Datum: the middle of a battery pack's underside; x across, y along.
- Carries a drone's pack, 77 × 192 × 66 mm and 2.0 kg, below the hub.
- The pack lies on a foam pad 1.5 mm thick, glued to the tray.
- Hangs from four M3 posts at x ±50, y ±34.
- Two hook-and-loop straps, 38 mm wide and 1.5 mm thick, go round pack and tray at y ±68.
- A radio with a 14 × 24 mm foot is taped on at x 47.5, y −99.
- Landing at 3 g: 59 N from the pack.
- Room: 133 mm between the hopper's fittings, which pass up and down beside it; 7 mm from the posts' ends down to the hopper's lid, for tray, straps and screw heads.
- Every gram costs flight time.
- Ten a year, outdoors.

Only 7 mm is free below the posts, so the tray is a flat sheet without flanges: 1.5 mm of 7075-T6, laser-cut and anodised. Under it, 5.5 mm remains for screw heads and straps. Each post takes 59 / 4 = 15 N.

- Size 112 × 224 mm. The radio's foot reaches x 54.5 and y −111, and the sheet covers all but the tip of its corner.
- Three windows of 58 × 54 mm save 3 × 3,077 mm² × 1.5 mm, or 39 g. They leave 9.5 mm of sheet under each long edge of the pack, and 12 mm bars between them.
- Four slots of 3 × 40 mm stand right beside the pack, so the straps pull straight down its sides. They pass a strap with 1.5 mm to spare in thickness.
- The slots end 14 mm from the post holes' centres along y, so straps and posts don't foul.
- Corners have an 8 mm radius, outside and in the windows.

The part in FreeCAD (millimetres):

```python
"""Battery tray. z = 0 is the sheet's underside, 3 mm below the pack's: 1.5 mm of sheet and 1.5 mm of foam pad."""

import FreeCAD as App
import Part
from FreeCAD import Vector


def pair(x, y):
    return [(x, -y), (x, y)]


def four(x, y):
    return pair(x, y) + pair(-x, y)


def rounded_plate(x, y, width, length, radius):
    """A plate PLATE_T thick, centred on (x, y), with rounded corners."""
    box = Part.makeBox(width, length, PLATE_T, Vector(x - width / 2, y - length / 2, 0))
    corners = [e for e in box.Edges if e.BoundBox.ZLength > PLATE_T / 2]
    return box.makeFillet(radius, corners)


M3_CLEAR = 3.4
PLATE_T = 1.5
BATTERY = (77, 192, 66)
TRAY_POSTS = four(50, 34)
BATTERY_TRAY = (112, 224)
STRAP_Y = 68
STRAP_W = 38
STRAP_T = 1.5

tray = rounded_plate(0, 0, *BATTERY_TRAY, 8)

cuts = []
for y in (-66, 0, 66):
    cuts.append(rounded_plate(0, y, BATTERY[0] - 19, 54, 8))
for x, y in four((BATTERY[0] + STRAP_T) / 2 + 0.5, STRAP_Y):
    cuts.append(rounded_plate(x, y, STRAP_T + 1.5, STRAP_W + 2, 1))
for x, y in TRAY_POSTS:
    cuts.append(Part.makeCylinder(M3_CLEAR / 2, PLATE_T, Vector(x, y, 0)))

result = tray.cut(cuts)
Part.show(result)
```
